Four of these close the pivots of each folding plier tool, so 200,000 a year.

Each goes into the end of a hollow post, 4.9 across, that carries a pivot. The post has an M3 thread down to 7 from its end, behind a plain mouth 3.2 across and 0.8 deep. Round the post lies an aluminium cover with a spot face 8.4 across. The screw must draw that cover in by 0.1 and then stop hard on the post's end, so that springs inside set the drag, however hard it is tightened. The springs pull on it with up to 500 N.

The other end of the post takes a T10 key (ISO 10664), and owners should need no other size of key. The belt pouch leaves 4 mm above the spot face. Salt water and a dark finish; threadlocker is used.

Its head has two jobs: to bear on the cover and to stop on the post. I make it 8 across and flat underneath. That covers the post's end and still leaves 31 mm² on the aluminium round a 5 mm hole, so 500 N presses with 16 MPa.

The shank is M3 and 6 long. It clears the bottom of the thread, and about 5 of it engages past the plain mouth. The spring load is 500/5.03 = 100 MPa in the thread, small for cold-worked 304 stainless of class A2-70.

At 200,000 a year it is cold headed with its socket, thread-rolled, then blackened. The head is 2.5 high, which leaves 1.1 under a T10 socket 1.4 deep. A 0.8 chamfer takes the corner off where it stands out of the cover.

CAD program (FreeCAD, mm):

```python
"""Pivot screw."""

import math

import FreeCAD as App
import Part
from FreeCAD import Vector

SCREW_HEAD_D, SCREW_HEAD_H, SCREW_CHAMFER = 8, 2.5, 0.8
SOCKET_D, SOCKET_ROOT_D, SOCKET_LOBE_R, SOCKET_DEPTH = 2.8, 2.05, 0.55, 1.4  # T10 socket, ISO 10664
THREAD_D = 3
SCREW_L = 6


def socket():
    z = SCREW_HEAD_H - SOCKET_DEPTH
    lobe_pos = SOCKET_ROOT_D / 2 + SOCKET_LOBE_R
    lobes = []
    for i in range(6):
        a = math.radians(60 * i)
        center = Vector(lobe_pos * math.cos(a), lobe_pos * math.sin(a), z)
        lobes.append(Part.makeCylinder(SOCKET_LOBE_R, SOCKET_DEPTH, center))
    return Part.makeCylinder(SOCKET_D / 2, SOCKET_DEPTH, Vector(0, 0, z)).cut(lobes)


def headed_profile(d, length):
    r, head = d / 2, SCREW_HEAD_D / 2
    return [(0, -length), (r - 0.25, -length), (r, 0.25 - length), (r, 0), (head, 0),
            (head, SCREW_HEAD_H - SCREW_CHAMFER), (head - SCREW_CHAMFER, SCREW_HEAD_H), (0, SCREW_HEAD_H)]


points = [Vector(x, 0, z) for x, z in headed_profile(THREAD_D, SCREW_L)]
profile = Part.Face(Part.makePolygon(points + points[:1]))
piece = profile.revolve(Vector(0, 0, 0), Vector(0, 0, 1), 360).cut(socket())

result = piece
Part.show(result)
```
